Enamelled copper coils at up to 48 V must not touch the iron of the stator slots they lie in, and this liner stands between them. The slot's mouth is 2.4 mm wide at 16 mm from the motor's axis. Behind the mouth it widens under the tooth tips to 6.4 mm at 16.9 mm, then to 11.8 mm at 24.5 mm, and its floor peaks at 26.6 mm; the floor's corners have 0.8 mm radius. The stack is 50.05 mm long, with a 1.2 mm insulating plate on each end. A closing strip will later bear against the underside of the tooth tips. Coils may reach 120 °C for short times; with nine slots a motor, the need is 27,000 a year.

Every 0.1 mm of liner takes room from copper, so I use a film: PET, 0.25 mm thick. It insulates 48 V with a wide margin and bears 120 °C for short times. A moulded wall would have to be thicker.

The blank is laser-cut flat and folded hot to the slot's outline, 0.02 mm off the iron. Its outer fold radius is 0.78 mm, so it beds into the 0.8 mm corners of the floor.

It runs from one edge of the mouth round to the other. The two lips cover the underside of the tooth tips, so the closing strip bears on film and no wire can reach bare iron beside it.

The length is 52.45 mm, which is the stack and both end plates. The film therefore covers the stack's sharp end edges, where wire is most easily cut.

The model, in CadQuery:

```python
"""Slot liner. Drawn in its slot, which lies along +X; it reaches through both end plates."""

import math
import cadquery as cq

STATOR_BORE = 30
SHEET_T, SHEETS, TEETH = 0.35, 143, 9
STACK_L = SHEET_T * SHEETS
TOOTH_W, TOOTH_NECK, TOOTH_ROOT = 5.6, 17, 25
SLOT_MOUTH, SLOT_LIP, SLOT_CORNER = 2.4, 16, 0.8
PLATE_T = 1.2
LINER_T, LINER_GAP = 0.25, 0.02
LINER_L = STACK_L + 2 * PLATE_T


def slot_corners():
    """Half a slot, from its mouth to the middle of its floor; the slot lies along +X."""
    half = math.radians(180 / TEETH)
    c, s = math.cos(half), math.sin(half)
    flank = [(u * c + TOOTH_W / 2 * s, u * s - TOOTH_W / 2 * c) for u in (TOOTH_NECK, TOOTH_ROOT)]
    return [(STATOR_BORE / 2 - 1, SLOT_MOUTH / 2), (SLOT_LIP, SLOT_MOUTH / 2), *flank, (TOOTH_ROOT / c, 0)]


def liner_corners(inset):
    """The corners of a line that runs round the slot from lip to lip, inset from the iron."""
    upper = [cq.Vector(x, y, 0) for x, y in slot_corners()[1:]]
    corners = [*[cq.Vector(p.x, -p.y, 0) for p in upper], *upper[-2::-1]]
    inward = [cq.Vector(0, 0, 1).cross(b - a).normalized() for a, b in zip(corners, corners[1:])]
    moved = [
        p + (m + n) * (inset / (1 + m.dot(n)))
        for p, m, n in zip(corners, [inward[0], *inward], [*inward, inward[-1]])
    ]
    return [(p.x, p.y) for p in moved]


result = (
    cq.Workplane("XY")
    .polyline(liner_corners(LINER_GAP) + liner_corners(LINER_GAP + LINER_T)[::-1])
    .close()
    .extrude(LINER_L)
)

# The inside corners go first, so that the wall stays whole under the outside ones
for inset in (LINER_GAP + LINER_T, LINER_GAP):
    edges = [
        result.edges(cq.selectors.NearestToPointSelector((x, y, LINER_L / 2))).val()
        for x, y in liner_corners(inset)[1:-1]
    ]
    result = result.newObject(edges).fillet(SLOT_CORNER - inset)
```
